Design the piece that carries the left-hand wheel's stub axle behind the frame of a hand truck. We need 300 a year.

Datums are the back face of the upright (an aluminium box, 30 mm wide), its outer face, and the top of the load plate at its foot.

- Axle centre: 106 mm behind the back face, 90 mm above the plate.
- Stub axle: a 29.9 mm spigot whose end lies 1.5 mm outside the upright's outer face. Its wider collar begins 3.5 mm outside that face.
- An M10 countersunk screw, head 22.4 mm, draws the stub on from the inner side. The head must not stand out.
- A moving belt passes 10 mm inside the outer face. Keep at least 4 mm clear of it.
- Wheel load: 1.25 kN upward, 39.5 mm outside the outer face.
- Wet, dirty floors.

Between belt and collar there is room for one flat plate, so I laser-cut it from 8 mm 6061-T6 and weld it to the upright. It stands 3 mm proud of the upright's outer face, which leaves a corner for the weld, and stays 5 mm clear of the belt.

The wheel load acts 40.5 mm from the plate's middle and twists it by 51 N m. Beside the stub's seat, 15 mm in front of the axle, the plate is about 58 mm high, so that is 51,000/(0.304 × 58 × 8²) = 45 MPa, with 0.304 for a section seven times as high as thick. The outline widens to 126 mm at the upright, where the twist gives only 20 MPa in metal softened by welding.

A 30 mm recess, 1.5 mm deep, locates the stub's spigot. The stub seats on the recess floor, right under the screw head, and its collar stays 0.5 mm off the plate. The 11 mm hole is countersunk to 22.5 mm from the inner face, so the head lies flush on the belt's side.

The part in FreeCAD (millimetres):

```python
"""Left-hand axle bracket.

x = 0 is the upright's back face, with the axle toward -x, and y = 0 is the top of the load plate.
z = 0 is the bracket's own outer face, 3 mm outside the upright's, and z runs inward.
"""

import math
import FreeCAD as App
import Part
from FreeCAD import Vector

Z = Vector(0, 0, 1)
CLEAR = {3: 3.4, 4: 4.5, 5: 5.5, 6: 6.6, 8: 9, 10: 11}  # ISO 273 clearance holes
SINK = {3: 6.8, 4: 9, 5: 11.3, 6: 13.5, 10: 22.5}  # countersinks for ISO 10642 heads
UP_DEEP = 40
TOE_T = 10
WHEEL_D = 200
WHEEL_X = -146
WHEEL_Z = WHEEL_D / 2
AXLE_T, AXLE_EYE, AXLE_HIGH, AXLE_FOOT = 8, 18, 126, 30
STUB_PILOT = (30, 1.5)


def tangent(point, centre, radius, way):
    """Where a line from a point touches a circle."""
    ray = point - centre
    turn = App.Rotation(Z, way * math.degrees(math.acos(radius / ray.Length)))
    return centre + turn.multVec(ray.normalize() * radius)


AXLE_AT = Vector(WHEEL_X + UP_DEEP, WHEEL_Z - TOE_T, 0)

foot, corner, head = Vector(-AXLE_FOOT, 0, 0), Vector(0, 0, 0), Vector(0, AXLE_HIGH, 0)
top, low = tangent(head, AXLE_AT, AXLE_EYE, 1), tangent(foot, AXLE_AT, AXLE_EYE, -1)
outline = Part.Wire([
    Part.makeLine(low, foot),
    Part.makeLine(foot, corner),
    Part.makeLine(corner, head),
    Part.makeLine(head, top),
    Part.Arc(top, AXLE_AT - Vector(AXLE_EYE, 0, 0), low).toShape(),
])
part = Part.Face(outline).extrude(Z * AXLE_T)

# The outer face, at the axle.
part = part.cut(Part.makeCylinder(STUB_PILOT[0] / 2, STUB_PILOT[1], AXLE_AT))

mouth, rim = CLEAR[10] / 2, SINK[10] / 2
part = part.cut(Part.makeCone(rim, mouth, rim - mouth, AXLE_AT + Z * AXLE_T, -Z))
part = part.cut(Part.makeCylinder(mouth, AXLE_T + 2, AXLE_AT - Z))

result = part
Part.show(result)
```
